An older person's robot carries spectacles and pills on top of its chest, under a loop handle. Design that tray for 2 kg.

- Datum: the robot's axis and the top of the plate that supports the tray; x sideways, y aft, in mm.
- The plate has 4 mm holes at (±95, 6) and (±95, 42), for tapping screws from below.
- The chest's upper edge is 61 above the plate. In front it is an arc through (±139, −56) and (0, −134). Behind, the body's skin has a radius of 159. The tray runs from that arc to the skin at the back, and under the handle's lining at the sides.
- The handle's lining is bonded onto the tray's top, 68 above the plate. Its inner faces are at x ±133 at y −20 and ±128 at y 90.
- Below the rim, keep between two cable plugs, which reach to y −40 and y 62, and within x ±137.
- Small things must not slide off while the robot drives.
- It is wiped clean between users; 1,500 a year.

Small things stay put if they lie in a well, so I use nearly the whole depth between the rim and the plate. The well is 246 mm wide and 55 mm deep, which leaves its floor 13 mm above the plate. It runs from 28 mm ahead of the axis at its corners to 56 mm behind it, clear of both plugs. Its front edge is bowed.

The tray's top is flat for up to 130 mm ahead of the well and 97 mm behind it, and without a lip, pills or spectacles laid there could slide off. So its front and back edges have a lip 4 mm high and 2.5 mm wide, from one side of the handle to the other. It stops just short of the handle, whose lining keeps its flat seat; the gaps are under 4 mm, narrower than a pill. Its inner foot is rounded to 2 mm, so that a cloth gets all the dirt out, and its top edges to 1 mm, for the hands that reach over it.

Well, rim and screw bosses are one injection moulding in ABS, with 2.5 mm walls and no joint to catch dirt. The well's sides lean by 3 degrees for release, and its upright corners are rounded for wiping, to 7 mm at the top and, through that lean, 4 mm at the floor. A sharp edge where the floor meets the sides would hold dirt, so it is rounded to 3 mm inside, and to 5.5 mm outside to keep the wall even. The well's mouth is rounded to 1 mm, for a hand that reaches in.

The rim is 7 mm high. It closes the chest's edge and gives the handle's lining a flat seat. Four 7.2 mm bosses reach down from the well's floor to the plate, so the 20 N load goes straight into the frame, not into the chest's thin edge.

CAD program (build123d, mm):

```python
"""Tray. Heights count from the ground under the robot; the top of the plate that supports the tray is at 645."""

import math
from build123d import *

DRAFT = 1  # degrees, on the screw bosses and the lips' inner sides; the well and the rim have their own
COVER = 2.5  # wall of the base, tray and head mouldings
PILOT = {2.2: 1.7, 2.9: 2.3, 3.5: 2.8}  # cored holes for tapping screws
BOSS = {2.2: 4.6, 2.9: 6, 3.5: 7.2}  # and their bosses
UP = (0, 0, 1)
DOWN = (0, 0, -1)
SIDES = (-1, 1)  # left and right, as a user who faces the robot sees them
PANEL = [(-165, 229), (-128, 250), (-108, 268), (-88, 296), (-71, 342), (-61, 390), (-56, 440), (-54, 500)]  # front panel: y, height
PANEL_Y = PANEL[-1][0]
RIM_Z, TRAY_Z = 706, 713  # top of the chest, top of the tray
TRAY_WELL = (123, -28, 2, 56, 55)  # half width, y of its front corners, of its front middle, of its back; depth
TRAY_SCREWS = [(s * 95, y) for s in SIDES for y in (6, 42)]
STEEL = 3
SPINE_TOP = 632
BEAM = (60, 10)
CHEST_Z = SPINE_TOP + BEAM[1]


def slope(degrees):
    return math.tan(math.radians(degrees))


def taper(at, way, d, length, draft=DRAFT, seam=None):
    """A round boss, well or hole, d across at its start, that widens along its way by the draft."""
    return Solid.make_cone(d / 2, d / 2 + length * slope(draft), length, Plane(at, x_dir=seam, z_dir=way))


def pilot(at, way, d, deep):
    """The cored hole for a tapping screw."""
    return taper(at, way, PILOT[d] + 0.1, deep, -0.55)


TRAY_EDGE = [(138.3, PANEL_Y - 2), (138.3, PANEL_Y + 6), (135.5, -20), (130, 90)]  # its right side, under the liner
TRAY_FRONT, TRAY_BACK = -133.5, 159
RIM_LEAN = 2  # degrees
LIP, LIP_W, LIP_FOOT, LIP_TOP = 4, 2.5, 2, 1  # on the rim's front and back edges: height, width, roundings of the inner foot and of the top edges
LIP_ENDS = (-57, 94.5)  # y at which the front and the back lip stop, short of the handle
FLOOR_R, MOUTH_R = 3, 1  # roundings of the well: its floor's edge, inside, and its mouth


def tray_rim(off, rise=0):
    with BuildPart() as rim:
        with BuildSketch(Plane.XY.offset(RIM_Z)):
            with BuildLine():
                left = [(-x, y) for x, y in TRAY_EDGE]
                Polyline(*TRAY_EDGE)
                ThreePointArc(TRAY_EDGE[-1], (0, TRAY_BACK), left[-1])
                Polyline(*left)
                ThreePointArc(left[0], (0, TRAY_FRONT), TRAY_EDGE[0])
            make_face()
            if off:
                offset(amount=-off)
        extrude(amount=TRAY_Z + rise - RIM_Z - off, taper=RIM_LEAN)
    return rim.part


def lip_ring(corner, middle, end):
    """A ring about the axis of the rim's front or back arc, cut off at end. It gives a lip its inner side; the rim gives the rest."""
    rise, way = abs(middle - corner[1]), math.copysign(1, middle)
    r = (corner[0] ** 2 + rise ** 2) / (2 * rise)
    y, face = middle - way * r, r - (TRAY_Z - RIM_Z) * slope(RIM_LEAN) - LIP_W
    spare = 0.01  # its roundings run on so far past the flat faces, for a clean cut
    inner_foot, inner_top = (face, -spare), (face + LIP * slope(DRAFT), LIP + spare)
    with BuildPart() as ring:
        with BuildSketch(Plane((0, y, TRAY_Z), x_dir=(1, 0, 0), z_dir=(0, -1, 0))) as section:
            Polygon((face - 10, -1), (face + 20, -1), (face + 20, LIP + spare), inner_top, inner_foot, (face - 10, -spare), align=None)
            fillet(section.vertices().sort_by_distance(inner_foot)[0], LIP_FOOT)
            fillet(section.vertices().sort_by_distance(inner_top)[0], LIP_TOP)
        revolve(axis=Axis((0, y, 0), UP))
        split(bisect_by=Plane((0, end, 0), z_dir=(0, way, 0)))
    return ring.part


def above_tray():
    """What is cut off a taller rim, down to the tray's flat top, so that only the two lips stay."""
    with BuildPart() as room:
        with Locations((0, 0, TRAY_Z)):
            Box(400, 400, 2 * LIP, align=(Align.CENTER, Align.CENTER, Align.MIN))
        add([lip_ring(TRAY_EDGE[0], TRAY_FRONT, LIP_ENDS[0]), lip_ring(TRAY_EDGE[-1], TRAY_BACK, LIP_ENDS[1])], mode=Mode.SUBTRACT)
    return room.part


def tray_well(off):
    half, corner, middle, back, deep = TRAY_WELL
    with BuildPart() as well:
        with BuildSketch(Plane.XY.offset(TRAY_Z - (off > 0) * 1)) as outline:
            with BuildLine():
                Polyline((half, corner), (half, back), (-half, back), (-half, corner))
                ThreePointArc((-half, corner), (0, middle), (half, corner))
            make_face()
            fillet(outline.vertices(), 7)
            if off:
                offset(amount=off)
        extrude(amount=deep + off - (off > 0) * 1, dir=DOWN, taper=3)
        fillet(well.faces().sort_by(Axis.Z)[0].edges(), FLOOR_R + off)
    return well.part


foot = CHEST_Z + STEEL
with BuildPart() as tray:
    add(tray_rim(0, LIP))
    top_edges = tray.edges().group_by(Axis.Z)[-1].sort_by(Axis.Y)
    fillet([top_edges[0], top_edges[-1]], LIP_TOP)  # the lips' outer edges
    add(above_tray(), mode=Mode.SUBTRACT)
    add(tray_rim(COVER), mode=Mode.SUBTRACT)
    add(tray_well(COVER))
    add([taper((x, y, foot), UP, BOSS[3.5], TRAY_Z - TRAY_WELL[-1] - foot - 1) for x, y in TRAY_SCREWS])
    add(tray_well(0), mode=Mode.SUBTRACT)
    fillet(tray.faces().sort_by_distance((0, TRAY_BACK - 30, TRAY_Z))[0].inner_wires()[0].edges(), MOUTH_R)  # the well's mouth, in the flat top
    add([pilot((x, y, foot), UP, 3.5, 11) for x, y in TRAY_SCREWS], mode=Mode.SUBTRACT)

result = tray.part
```
